The user opens this lid to empty the dust chamber and should see the filter through it. Datum: floor under the robot's centre, x right, y forward, z up.

The chamber's mouth runs from x -86.2 to 66.2 and y -125.7 to -70.8, corner radius 4, rim at z 71.5. A rubber lip seal, 3.2 mm wide and 3.2 mm high, fills the margin inside the mouth and must be carried by the lid; its friction is all that holds the lid shut. The drawer's hinge lugs stand at x -86 to -81.5 and 62.4 to 66.9, axis y -65.6, z 70.5, bored 2.8 mm for two 2.5 mm grooved pins. Open, the lid swings 271° and hangs in front of the drawer.

A filter, 112 x 40 mm, centred at (-8, -100), has its top at z 65.9 and must not lift. A welded lid borders at x 67.3 and y -126.8; the drawer's left side is x -88 and its front y -69; the deck is z 74. Suction beneath is 3,000 Pa. Make 50,000 yearly.

Seeing the filter asks for a clear plastic, so this is a clear grade of ABS, injection moulded, with a plain 2 mm plate.

Suction pulls it down with 0.003 MPa over a span of 55 mm. The stress is 0.75 x 0.003 x 55² / 2² = 1.7 MPa and the sag about 0.2 mm, so ribs aren't needed and the view stays clear. The suction also presses the lid shut while the fan runs.

A spigot 1.2 mm thick and 2.8 mm deep stands under the plate, 3.2 mm inside the mouth, and the seal is glued round it. Two 3 mm posts reach down to z 66.2. They leave 0.3 mm over the filter, enough to close freely and still keep it in its frame.

The two hinge ears sit just inside the drawer's lugs. Their bores are 2.46 mm, so the pins grip here and turn in the lugs. A shallow slot under the left edge takes a fingernail, because the seal holds the lid down.

The part in build123d (millimetres):

```python
"""Dust lid."""

import math
from build123d import *

WALL, THIN = 2, 1.6
DRAFT = 1
BAY_X = 88
BIN_Y = -69
BIN_TOP = 71.5
DUST_X, DUST_Y, DUST_R = (-86.2, 66.2), (-125.7, -70.8), 4  # mouth of the dust chamber
SEAL_W = 3.2
SEAL_H = 3.2
FILTER_Z = 54
FILTER_AT = (-8, -100)
FILTER_L = 112
FILTER_T = 8
MESH_T, FOAM_T = 0.3, 2
LID_HINGE = (-65.6, 70.5)
KNUCKLE_R = 3
LID_PIN = (2.5, 10)
LID_EARS = ((-81.3, -75.8), (62.2, 56.7))
SIDE = Plane.YZ.location  # for the hinge's knuckles and bores, which lie along x: their x, y, z are the robot's y, z, x


def lean(height, draft=DRAFT):
    return height * math.tan(math.radians(draft))


def rect(x0, x1, y0, y1, r=0):
    with BuildSketch() as sketch:
        with Locations(((x0 + x1) / 2, (y0 + y1) / 2)):
            RectangleRounded(abs(x1 - x0), abs(y1 - y0), r) if r else Rectangle(abs(x1 - x0), abs(y1 - y0))
    return sketch.face()


def pad(sketch, z0, z1, draft=DRAFT):
    """The sketch at z0, extruded to z1; its sides lean in by the draft."""
    with BuildPart() as feature:
        extrude(sketch, abs(z1 - z0), dir=(0, 0, 1), taper=draft)
    return Pos(0, 0, z0) * (feature.solid() if z1 > z0 else feature.solid().mirror(Plane.XY))


def block(x0, x1, y0, y1, z0, z1, r=0, draft=DRAFT):
    return pad(rect(x0, x1, y0, y1, r), z0, z1, draft)


def box(x0, x1, y0, y1, z0, z1, r=0):
    return block(x0, x1, y0, y1, z0, z1, r, 0)


def post(d, z0, z1, at=(0, 0), draft=DRAFT):
    """A round boss or core of diameter d at z0, which leans in toward z1."""
    base, height = Plane((*at, z0), z_dir=(0, 0, z1 - z0)), abs(z1 - z0)
    return Solid.make_cone(d / 2, d / 2 - lean(height, draft), height, base) if draft else Solid.make_cylinder(d / 2, height, base)


def pin(d, z0, z1, at=(0, 0)):
    return post(d, z0, z1, at, 0)


def join(*features):
    add(list(features))


def cut(*features):
    add(list(features), mode=Mode.SUBTRACT)


def trimmed(feature, within=None, less=()):
    with BuildPart() as result:
        add(feature)
        if within:
            add(within, mode=Mode.INTERSECT)
        if less:
            cut(*less)
    return result.part


def dust_outline(inset, r=DUST_R):
    return rect(DUST_X[0] + inset, DUST_X[1] - inset, DUST_Y[0] + inset, DUST_Y[1] - inset, max(r - inset, 0.5))


def knuckle(x0, x1):
    return SIDE * pin(2 * KNUCKLE_R, x0, x1, LID_HINGE)


def hinge_bores(d, knuckles):
    return [SIDE * pin(d, *ends, LID_HINGE) for ends in knuckles]


def seal_spigot(z0, z1):
    return trimmed(pad(dust_outline(SEAL_W), z0, z1, 0), less=[pad(dust_outline(SEAL_W + 1.2), z0, z1, 0)])


def nail_slot():
    return box(-BAY_X, 1.4 - BAY_X, DUST_Y[0] + 4, DUST_Y[0] + 28, BIN_TOP, BIN_TOP + 1)


(hy, hz), top = LID_HINGE, BIN_TOP + WALL
with BuildPart() as lid:
    join(box(-BAY_X, DUST_X[1] + 0.7, DUST_Y[0] - 0.7, BIN_Y, BIN_TOP, top, 2), seal_spigot(BIN_TOP - SEAL_H + 0.4, BIN_TOP))
    for ends in LID_EARS:
        join(knuckle(*ends), box(*ends, hy - KNUCKLE_R, hy, hz, top), box(*ends, BIN_Y - 1, hy, BIN_TOP, top))
    cut(*hinge_bores(LID_PIN[0] - 0.04, LID_EARS), nail_slot())
    join(*(post(3, BIN_TOP, FILTER_Z + THIN + MESH_T + FOAM_T + FILTER_T + 0.3, (FILTER_AT[0] + side * (FILTER_L / 2 - 0.5), FILTER_AT[1]))
           for side in (1, -1)))  # they keep the filter down

result = lid.part
```
